Labs must be able to trim our pipette's delivered volume. They do it by moving the ring that a sprung stop rests against. The piston delivers 8.04 µL per mm, and we'd like fractions of a microlitre to be easy to set.

Take the ring's underside as zero. The stop, 16.6 mm across, presses up against it with 8 to 10 N and leaves it briefly at every full stroke; the setting must not creep then. The frame around you has a smooth bore of 16.95 mm up to 2.7, and from there an M18 x 1 internal thread up to 8.9. The plunger's stem, at most 10.7 mm across, slides and turns through the middle.

A service key reaches in from above. The ring must go down by 1 mm and be removable upward. It's 100,000 a year.

With M18 x 1 a turn is 1 mm, or 8 µL, so a tenth of a microlitre is 4.5°. That is fine enough by hand.

The stop's spring pushes the thread to one side, but lets go of it at every full stroke, so the thread's own friction isn't a safe lock. I add a brake that doesn't depend on the spring: a 15 x 1 O-ring in a groove of the skirt. The groove's floor is 15.3 mm across, which leaves 0.83 for a 1 mm cord, 17% squeeze.

The skirt, 16.6 across and 3.7 tall, runs in the smooth bore. The thread above it is 4 mm long and starts 1 mm above the frame's first thread, which gives the way down. The bore is 10.8, a little wider at the top. Four slots, 4 deep, take the key.

POM suits the sliding stem and the fine thread. Two slides mould thread and groove; the core forms bore and slots.

The part in CadQuery (millimetres):

```python
"""Calibration nut."""

import cadquery as cq

STEM_D = 10.7
CUP_R = 8.3
CAL_H = 7.7
CAL_SKIRT = 3.7
CAL_THREAD = 18
CAL_GROOVE, CAL_GROOVE_R = (0.9, 2.2), 7.65  # for an O-ring 15 x 1

bore, (low, high), thread = STEM_D / 2 + 0.05, CAL_GROOVE, CAL_THREAD / 2
nut = (
    cq.Workplane("XZ")
    .polyline([
        (bore, 0), (CUP_R, 0), (CUP_R, low), (CAL_GROOVE_R, low), (CAL_GROOVE_R, high), (CUP_R, high), (CUP_R, CAL_SKIRT),
        (thread, CAL_SKIRT), (thread, CAL_H), (bore + 0.08, CAL_H),
    ])
    .close()
    .revolve(360, (0, 0, 0), (0, 1, 0))
)

# slots for the service key
slots = (
    cq.Workplane("YX", origin=(0, 0, CAL_H))
    .polarArray(6, 45, 360, 4)
    .rect(3, 2)
    .extrude(CAL_H - CAL_SKIRT, taper=1)
)

result = nut.cut(slots)
```
